Background: a short line leads cold liquid refrigerant from a shut-off valve to a fitting where a fine capillary begins. 120 a year.

Requirements, in mm; datum is the shoulder of the fitting's nose, x along the nose, z up:
- The nose is 4.3 across and 8 long. A 1.6 capillary stands out of it to x = 14 and must stay straight and open.
- The valve's socket mouth is at x = -4, z = 121.8, in the same upright plane. It opens downward, bore 6.1, 8 deep.
- An exchanger's flat side stands at x = 33.
- About -100 °C, foamed in; must bear 78 bar and never leak.

The nose points away from the valve's axis, so the pipe has to swing out and come back to it. Copper tube of 6 mm outside and 4.4 mm bore suits both ends: it enters the valve's socket and slips over the nose, each with 0.05 mm for braze.

The last leg is 27 mm long to its corner. With a 12 mm bend radius, 15 mm stays straight: 8 mm on the nose, 6 mm round the capillary's free end and 1 mm to spare. A shorter leg would push the capillary into the bend. A longer one would use up the gap to the exchanger, now 3 mm.

From the valve the pipe drops, slants outward at about 38°, drops again and turns in. All three bends lie in one plane with one radius; the first turns the other way, so the bender rotates the tube once, by half a turn. The length is about 160 mm.

The part in CadQuery (millimetres):

```python
"""Valve outlet. The shoulder of the fitting's nose, the brief's datum, lies at (109, 155, 90) here; x and z run as in the brief."""

import cadquery as cq

X = cq.Vector(1, 0, 0)
Z = cq.Vector(0, 0, 1)

THIN = 1.2
SOCKET = 8
HOSE_Y = 155
HOSE_Z = 90
LIQUID = (6, 4.4)
BOX_Y = (72, 208)
PLATES = (76, 206, 30)
STUB = 15
SPACER = 30
PORT_Y = BOX_Y[1] - THIN - SPACER - PLATES[2] - STUB
MANIFOLD_X = 81
MANIFOLD_L = 28
SOLENOID_AT = cq.Vector(105, HOSE_Y, 235)
SOLENOID_PORT = HOSE_Y - PORT_Y


start, end = SOLENOID_AT - Z * (SOLENOID_PORT - SOCKET), cq.Vector(MANIFOLD_X + MANIFOLD_L, HOSE_Y, HOSE_Z)
corner = end + X * 27

path = cq.Wire.makePolygon([start, start - Z * 25, corner + Z * 65, corner, end]).fillet(2 * LIQUID[0])

result = (
    cq.Workplane("XY", origin=start.toTuple())
    .circle(LIQUID[0] / 2)
    .circle(LIQUID[1] / 2)
    .sweep(path)
)
```
